Insulation between a motor winding and the iron of one stator slot. Nine go into each motor, 108,000 a year.

Sizes in mm from the motor's axis; x runs out along the middle of the slot.

- The slot is 98 long. Its flanks run straight from (21.1, ±3.4) to (33.8, ±8.0).
- The floor is two flats, square to the flanks, that meet at x = 36.7. Floor corners have a radius of 0.6.
- At each end the slot continues through a plastic insulator 3 thick.
- The coil lies against flanks and floor. On the flanks it starts 2.8 beyond their inner ends.
- Creepage from winding to iron: at least 2.5 round every edge.
- Supply: inverter with a 600 V link. Winding at up to 120 °C.
- Wire is wound in through the slot's mouth, which must stay open.
- Every tenth of thickness costs copper.

Creepage sets the outline and copper space sets the thickness. PET film 0.25 mm thick insulates the slot and withstands 120 °C, though with little in hand above that. It is cut on a steel-rule die and folded hot over a form, which suits a flat blank with straight folds.

The liner covers both flanks and the floor in one piece, so no joint lies behind the coil. It has three folds: one at each floor corner and a shallow one where the floor's flats meet. The corner folds have an outside radius of 0.6 mm, like the slot, so the film lies against the iron.

On each flank it stops 0.3 mm short of the inner end. That leaves 2.5 mm of film before the first wire and keeps the mouth open for winding.

Its length is 104 mm. It stands out 3 mm at both ends, through the insulators, which covers the creepage there.

The part in OpenSCAD (millimetres):

```openscad
// Slot liner. Film folded to the flanks and floor of a slot along +x; it stands out at both ends.

$fn = 96;

STACK_AT = 37.5;
HOUSING_AT = 141.5;
PILOT_DEPTH = 3;
CORE_AT = STACK_AT + PILOT_DEPTH;
CORE_END = HOUSING_AT - PILOT_DEPTH;
CORE_L = CORE_END - CORE_AT;
TEETH = 9;
TOOTH_W = 8;
SHOE_BACK = 21;
SLOT_FLOOR = 34.5;
SLOT_R = 0.6;
LINER_T = 0.25;
LINER_OVER = 3;
LINER_LIP = SHOE_BACK + 0.3;

function turned(spot, angle) = [
    spot[0] * cos(angle) - spot[1] * sin(angle),
    spot[0] * sin(angle) + spot[1] * cos(angle)
];

HALF_PITCH = 180 / TEETH;

// A kite along +x: its far side ends at distance x, square to the two rays at y from the half pitch.
module kite(start, x, y) {
    corner = turned([x, y], HALF_PITCH);
    polygon([
        [start, 0],
        [corner[0], -corner[1]],
        [x / cos(HALF_PITCH), 0],
        corner
    ]);
}

// The slot between two teeth, flanks run on to where they meet, with corners of radius r
// and its walls moved in by SLOT_R - r.
module slot(r) {
    offset(r = r)
        offset(delta = -SLOT_R)
            kite(TOOTH_W / 2 / sin(HALF_PITCH), SLOT_FLOOR, -TOOTH_W / 2);
}

translate([0, 0, -LINER_OVER])
    linear_extrude(height = CORE_L + 2 * LINER_OVER)
        difference() {
            slot(SLOT_R);
            slot(SLOT_R - LINER_T);
            // lips, square to the flanks
            kite(0, LINER_LIP, 0);
        }
```
